The robot's turntable housing has to stand above its deck on five identical supports, with hoses passing between them. You're designing one support.

From the deck's top face as datum, the housing's base plate lies 388 mm up. The deck is 15 thick and the base plate 12, and both have a 17.5 mm hole on the support's axis. Both can be reached from their far side.

The arm's load acts well in front of the supports, so it twists and tips the housing. In the worst case one support takes 1.9 kN sideways and, with it, 11 kN of push or pull along its axis. The joints must not open, since the load reverses with every sweep. Outdoors and wet. 125 a year, and all five must be the same length.

With both ends held, the side load bends a support with 1.9 kN × 194 mm = 370 N m at each end. Together with the 11 kN, a 30 mm bar takes that with about 175 MPa, even where it is tapped.

The joint matters more than the bar. Each end has an M16 thread 34 deep, for one class 10.9 bolt drawn to 90 kN. The end face is 28 mm across inside its chamfer, round a 17.5 hole, so it stays shut up to 90 kN × 4.9 mm = 440 N m. With 11 kN of pull it still holds about 385, just over the 370 that it needs.

S355 bright bar needs no turning on its outside. It is faced to 388 mm, given a 1 mm chamfer and tapped at both ends. No flanges and no welding means nothing to straighten, and the lengths stay equal.

Paint keeps the wet off the bar. The end faces, the seats that they meet and the seats under the bolts' heads stay bare: paint creeps under the bolt's pull, and below about 87 kN a joint would open in the worst case. Once the bolts are tight, their heads and the joints' edges are painted over, to keep water out.

CAD program (CadQuery, mm):

```python
"""Post."""

import cadquery as cq

PITCH = {3: 0.5, 4: 0.7, 5: 0.8, 6: 1, 8: 1.25, 10: 1.5, 12: 1.75, 16: 2, 20: 2.5}
POST_D = 30
POST_L = 388
POST_BOLT = 16  # class 10.9, drawn to 90 kN: a post's end stays shut to 440 N m


def tap(d, depth):
    """A blind tapped hole up from the origin, with its tap drill three pitches deeper."""
    pitch = PITCH[d]
    drill = round(d - pitch + 0.01, 1)
    drill_depth = depth + 3 * pitch
    return (
        cq.Workplane("XZ")
        .polyline([
            (0, 0),
            (d / 2, 0),
            (d / 2, depth),
            (drill / 2, depth),
            (drill / 2, drill_depth),
            (0, drill_depth + 0.3 * drill),
        ])
        .close()
        .revolve(360, (0, 0), (0, 1))
    )


d = POST_D
length = POST_L
screw = POST_BOLT

hole = tap(screw, 2 * screw + 2)

pillar = (
    cq.Workplane("XY")
    .circle(d / 2)
    .extrude(length)
    .faces("<Z or >Z")
    .edges()
    .chamfer(1)
    .cut(hole.mirror("XY").translate((0, 0, length)))
    .cut(hole)
)

result = pillar
```
